- A jib has a friction brake on its shoulder and another on its elbow. One arm lies in both brakes, so that it swings with the inner link and each brake has something to hold.
- Datum: the shoulder's vertical axis, at the level where the arm rests in that brake.
- Elbow axis: 1,070 mm away, its brake 55 mm lower. Welding shifts this distance by up to 1.5 mm.
- In each brake: a 20 mm stem through the arm, and a friction lining above and below, 90 mm outside and 60 mm inside. A spring presses them with 2.0 to 2.1 kN.
- Drag: 65 N m at the shoulder, 62 N m at the elbow.
- Fixed steelwork under the arm's sweep: 32 mm below its level up to 165 mm out from the shoulder, and 88 mm below up to 305 mm out.
- Beside the arm when the elbow is folded: a 20 mm lock pin, dropped in from above 144 mm from the elbow axis and 32 mm from the arm's centre line, and the brake's 20 mm anchor pin, 100 mm from that axis and 45 mm from the centre line.
- Open to rain. One per machine, 40 a year.

Both ends are brake discs, so they are 90 mm round and cover the linings fully. Between them a 40 mm wide strip is enough: 65 N m over 8 × 40² / 6 = 2,130 mm³ gives 30 MPa. It can't be much wider: the lock pin passes it with 32 − 10 − 20 = 2 mm to spare. I cut the outline from 8 mm plate by laser and crank it with two bends.

The 55 mm step lies between 555 and 600 mm from the shoulder. The bar therefore stays high until it is well past the steelwork below it, and both eyes remain flat.

The shoulder hole is round, 20.4 mm, and locates the bar. At the elbow the hole is a slot 24 mm long, which accepts 2 mm of error either way in the welded link. Across the bar it is as close as the round hole, so the bar can't swing loosely before the brake bites. The plate is stainless steel 304, left bare. Paint would rub off under the linings, and zinc of about 0.01 mm would wear through there too; S355 would then rust in the rain and the drag would change. The yield strength of 304, 210 MPa, is about seven times the stress in the flat strip. The slope between the bends has less in hand, because the brakes twist it when both joints turn the same way: 65 N m × sin 51° = 50 N m over 0.29 × 40 × 8² = 740 mm³ gives 68 MPa of shear. That counts as 68 × √3 = 118 MPa, and the yield strength is 1.8 times as much.

The model, in CadQuery:

```python
"""Torque bar. Its eyes lie between the linings of both brakes, so it swings with the inner link.

The origin is on the shoulder's axis, 55 below the brief's datum: level with the underside of the elbow's end. x runs to the elbow, z up.
"""

import math

import cadquery as cq

INNER_L = 1070
DISC_D = 90
BAR_T = 8  # stainless steel 304, left bare: the linings rub on it
BAR_W = 40
BAR_EYE, BAR_R = DISC_D, 12
CRANK_H, CRANK_FROM, CRANK_TO = 55, 555, 600
STEM_D = 20

end = BAR_EYE / 2
height = CRANK_H + 2 * BAR_T

# Folded sheet of thickness BAR_T, with inside radius BAR_R
bend = math.atan2(CRANK_H, CRANK_TO - CRANK_FROM)
shift = BAR_T * math.tan(bend / 2)
bar = (
    cq.Workplane("XZ")
    .polyline([
        (-end - 1, CRANK_H),
        (CRANK_FROM, CRANK_H),
        (CRANK_TO, 0),
        (INNER_L + end + 1, 0),
        (INNER_L + end + 1, BAR_T),
        (CRANK_TO + shift, BAR_T),
        (CRANK_FROM + shift, CRANK_H + BAR_T),
        (-end - 1, CRANK_H + BAR_T),
    ])
    .close()
    .extrude(BAR_EYE, both=True)
)
for x, z, r in [
    (CRANK_FROM, CRANK_H, BAR_R),
    (CRANK_FROM + shift, CRANK_H + BAR_T, BAR_R + BAR_T),
    (CRANK_TO + shift, BAR_T, BAR_R),
    (CRANK_TO, 0, BAR_R + BAR_T),
]:
    bar = bar.edges(cq.selectors.NearestToPointSelector((x, 0, z))).fillet(r)

outline = (
    cq.Workplane("XY")
    .moveTo(INNER_L / 2, 0)
    .rect(INNER_L, BAR_W)
    .extrude(height)
    .pushPoints([(0, 0), (INNER_L, 0)])
    .circle(end)
    .extrude(height)
    .pushPoints([(0, 0)])
    .circle(STEM_D / 2 + 0.2)
    .cutBlind(height)
    .pushPoints([(INNER_L, 0)])
    .slot2D(STEM_D + 4, STEM_D + 0.4)
    .cutBlind(height)
)

result = bar.intersect(outline)
```
